A robot finds its way by a magnetic tape on the floor, and we need the bracket that holds its sensor. The sensor is a bar 170 wide, 18 deep and 40 high, 190 g, with two M4 threads in its back face, 70 apart and at half height. It reads best with its underside 25 mm above the floor, but floors and castors vary, so the fitter must be able to shift it a few millimetres up or down.

The chassis above has its underside 100 mm above the floor. It offers two M4 threads, also 70 apart, 16 mm behind the sensor's back face. The sensor measures weak fields, so mind what stands next to it. The floor is mopped daily. 150 a year.

Steel beside the sensor would bend the field it measures, so this is aluminium, 5052 because it folds well and stands damp. A laser-cut blank with one bend is enough for 190 g.

The sensor's screws lie 100 − 25 − 20 = 55 mm below the chassis. The leg is 67 mm long, which leaves 12 mm under them. It has two upright slots that allow 4 mm each way, so the sensor can sit anywhere from 21 to 29 mm above the floor.

The foot turns back under the chassis and has plain 4.5 mm holes, as only the height needs setting. At 90 mm wide, the bracket has 10 mm of sheet beyond each screw. The sheet is 2 mm thick.

The part in build123d (millimetres):

```python
"""Tape bracket. Aluminium, to keep iron from the sensor; the slots set its height.

z = 0 is the chassis' underside, not the floor, and y = 0 is the sensor's back face, with the foot toward +y."""

import math
from build123d import *

CLEAR = {3: 3.4, 4: 4.5, 5: 5.5, 6: 6.6, 8: 9}  # clearance holes by thread
FLANGE_T = 6
SHEET_T = 2
CASTOR_H = 100
CHASSIS_Z = CASTOR_H
TAPE_SIZE = (170, 18, 40)
TAPE_Z = 25
TAPE_SCREWS = 70
TAPE_FOOT = 16


def pair(x, y=0):
    return [(x, y), (-x, y)]


def holes(places, d, depth=4 * FLANGE_T):
    """Round cutters that reach as far to each side of their places."""
    return [Location(place) * Solid.make_cylinder(d / 2, depth, Plane.XY.offset(-depth / 2)) for place in places]


def bent_section(plane, t, *points):
    """The section of sheet that is bent along a centre line, with an inside radius of one thickness."""
    line = [Vector(p) for p in points]
    normals = [Vector(a.Y - b.Y, b.X - a.X).normalized() for a, b in zip(line, line[1:])]
    mitres = [(a + b) / (1 + a.dot(b)) * t / 2 for a, b in zip(normals[:1] + normals, normals + normals[-1:])]
    face = Face(Wire.make_polygon([p - m for p, m in zip(line, mitres)] + [p + m for p, m in zip(line, mitres)][::-1]))
    for point, mitre, a, b in zip(line[1:], mitres[1:], normals, normals[1:]):
        inward = mitre * math.copysign(1, a.cross(b).Z)
        for corner, radius in ((point + inward, t), (point - inward, 2 * t)):
            face = face.fillet_2d(radius, [face.vertices().sort_by_distance(corner)[0]])
    return plane * face


TAPE_DROP = CHASSIS_Z - TAPE_Z - TAPE_SIZE[2] / 2  # from the chassis down to the sensor's screws

t = SHEET_T
with BuildPart() as bracket:
    extrude(bent_section(Plane.YZ, t, (TAPE_FOOT + 8, -t / 2), (t / 2, -t / 2), (t / 2, -TAPE_DROP - 12)), TAPE_SCREWS / 2 + 10, both=True)
    add(holes(pair(TAPE_SCREWS / 2, TAPE_FOOT), CLEAR[4]), mode=Mode.SUBTRACT)
    with BuildSketch(Plane.XZ):
        with Locations(*pair(TAPE_SCREWS / 2, -TAPE_DROP)):
            SlotCenterToCenter(8, CLEAR[4], rotation=90)
    extrude(amount=-t, mode=Mode.SUBTRACT)

result = bracket.part
```
